A thruster vial, 29 mm in diameter, stands plumb in a wedge-shaped holder under a 75 mm tube on a pool robot. This removable jaw presses the vial into the holder and completes the wedge, so that water streams past smoothly. From the tube's axis, the flanks would meet 72 mm down and rise at 31 degrees from plumb to a full width of 52 mm; the holder's cone round the vial starts 67.5 mm down, 31.4 across, and flares 12 degrees.

The holder's opening is 56.8 mm long, and its flat face lies 0.5 mm beyond the wedge's middle plane. It has 2.3 mm pilot holes 56.5 mm down, at ±21.5 mm, for 2.9 x 13 mm screws with 5.5 mm heads. The vial's cap, 33.8 mm over its lugs, starts 49.3 mm down. Two 1 mm motor leads leave the vial's side 51 mm down, toward one end of the tube (-y), each 1.5 mm from the middle plane; 21 mm from the vial's axis they turn up through a 6 mm hole into the tube. A teacher undoes the jaw to change a motor. One per robot, 100 a year.

The jaw must bear on the vial and on nothing else. Its flat face stops 0.5 mm short of the middle plane, which leaves a 1 mm gap to the holder for the screws to draw on. It clears the tube by 0.4 mm, and at 56 mm long it has 0.4 mm at each end of the opening.

Outside, it continues the wedge's flank and the cone round the vial. Inside is half of the 29 mm bore, widening above to 34.4 mm so that the cap and its lugs hang free. A slot in the flat face, 2.5 mm deep, runs from the bore to 24 mm from the vial's axis and is open from 52 mm down up to the tube, so that the jaw doesn't pinch the lead on its side.

The screw heads sit in 6.3 mm counterbores, 5 mm from the middle plane. That keeps them out of the water's way, leaves 4.5 mm of nylon under each head, and lets 7.5 mm of thread bite into the holder. Printed PA12 suits the double curves at this volume and is tough enough for repeated opening.

The model, in FreeCAD:

```python
"""Bracket jaw. The -x half of the wedge between the bracket's ends, counterbored for the screws."""

import math
import FreeCAD as App
import Part
from FreeCAD import Vector

PIPE_D = 20
FIT_D = 27
MARK_H = 0.3
PIPE_R, FIT_R = PIPE_D / 2, FIT_D / 2
TOP_WIDTH = 280
BOTTOM_WIDTH = 316
POST_SPAN = 208
SPLAY = math.asin((BOTTOM_WIDTH - TOP_WIDTH) / 2 / POST_SPAN)
BOTTOM_Z = FIT_R + MARK_H
TOP_Z = BOTTOM_Z + POST_SPAN * math.cos(SPLAY)
TUBE_D = 75
TUBE_L = 360
HANGER_Z = TOP_Z - PIPE_D
COPE = 2
TUBE_R = TUBE_D / 2
TUBE_Z = HANGER_Z - PIPE_R + COPE - TUBE_R
WAY_D = 6
WAY_Y = -21
JAW_CLEAR = 3.4
JAW_HEAD = (5.5, 2.4)
CAN_D = 29
CAN_L = 53
LEAD_Z = -42.5
CAP_D = 32
CAP_L = 10
CAP_WALL = 1.2
LUG_H = 0.8
CAN_R = CAN_D / 2
VERTICAL_NOSE_Z = 62
WEDGE_DROP, WEDGE_L, WEDGE_W, WEDGE_EDGE_R = 72, 64, 52, 2  # from the tube's axis to where the flanks would meet; length, width, leading edge
WEDGE_SLOPE = math.tan(math.asin(TUBE_R / WEDGE_DROP))
GRIP_FROM, GRIP_LIP, GRIP_FLARE = 26, 1.2, 12  # the cone round the canister: its lip from the nose, the lip's wall, degrees
JAW_L, JAW_GAP, JAW_PLAY = 56, 1, 0.4  # half of the wedge is a jaw, which two screws draw across the gap onto the canister
JAW_SCREW_Y, JAW_SCREW_UP, JAW_SEAT = 21.5, 37, 5  # the screws from the canister's axis and from its nose; their heads from the gap's middle
BRACKET_NOSE_Z = VERTICAL_NOSE_Z - TUBE_Z
WIRE_D = 1
ENDS = (-1, 1)


def sin(degrees):
    return math.sin(math.radians(degrees))


def cos(degrees):
    return math.cos(math.radians(degrees))


JAW_SCREWS = [(end * JAW_SCREW_Y, BRACKET_NOSE_Z + JAW_SCREW_UP) for end in ENDS]  # y, z


def cutwater():
    """Bracket and jaw as one: the wedge under the tube, with the cone and the room for canister, cap and leads."""
    half, lip = WEDGE_W / 2, BRACKET_NOSE_Z + GRIP_FROM
    shoulder = half / WEDGE_SLOPE - WEDGE_DROP
    flare = (shoulder - lip) * sin(GRIP_FLARE) / cos(GRIP_FLARE)
    points = [(0, -WEDGE_DROP), (half, shoulder), (half, 0), (-half, 0), (-half, shoulder)]
    profile = Part.makePolygon([Vector(x, -WEDGE_L / 2, z) for x, z in points + points[:1]])
    wedge = Part.Face(profile).extrude(Vector(0, WEDGE_L, 0))
    leading_edge = min(wedge.Edges, key=lambda e: e.CenterOfMass.z)
    wedge = wedge.makeFillet(WEDGE_EDGE_R, [leading_edge])
    cone = Part.makeCone(CAN_R + GRIP_LIP, CAN_R + GRIP_LIP + flare, shoulder - lip, Vector(0, 0, lip))
    canister = Part.makeCylinder(CAN_R, WEDGE_DROP, Vector(0, 0, -WEDGE_DROP))
    cap = Part.makeCylinder(
        CAP_D / 2 + LUG_H + JAW_PLAY,
        TUBE_R,
        Vector(0, 0, BRACKET_NOSE_Z + CAN_L + CAP_WALL - CAP_L - JAW_PLAY),
    )
    leads = Part.makeBox(
        WAY_D,
        -WAY_Y,
        TUBE_R,
        Vector(-WAY_D / 2, WAY_Y - WAY_D / 2, BRACKET_NOSE_Z - LEAD_Z - WIRE_D),
    )
    return wedge.fuse(cone).removeSplitter().cut(canister).cut(cap).cut(leads)


part = cutwater()
part = part.cut(Part.makeCylinder(TUBE_R + JAW_PLAY, TUBE_L, Vector(0, -TUBE_L / 2, 0), Vector(0, 1, 0)))
part = part.common(
    Part.makeBox(WEDGE_W, JAW_L, WEDGE_DROP, Vector(-JAW_GAP / 2 - WEDGE_W, -JAW_L / 2, -WEDGE_DROP))
)
for y, z in JAW_SCREWS:
    start = Vector(-WEDGE_W / 2, y, z)
    part = part.cut(Part.makeCylinder(JAW_CLEAR / 2, WEDGE_W / 2, start, Vector(1, 0, 0)))
    part = part.cut(
        Part.makeCylinder(JAW_HEAD[0] / 2 + JAW_PLAY, WEDGE_W / 2 - JAW_SEAT, start, Vector(1, 0, 0))
    )

result = part.removeSplitter()
Part.show(result)
```
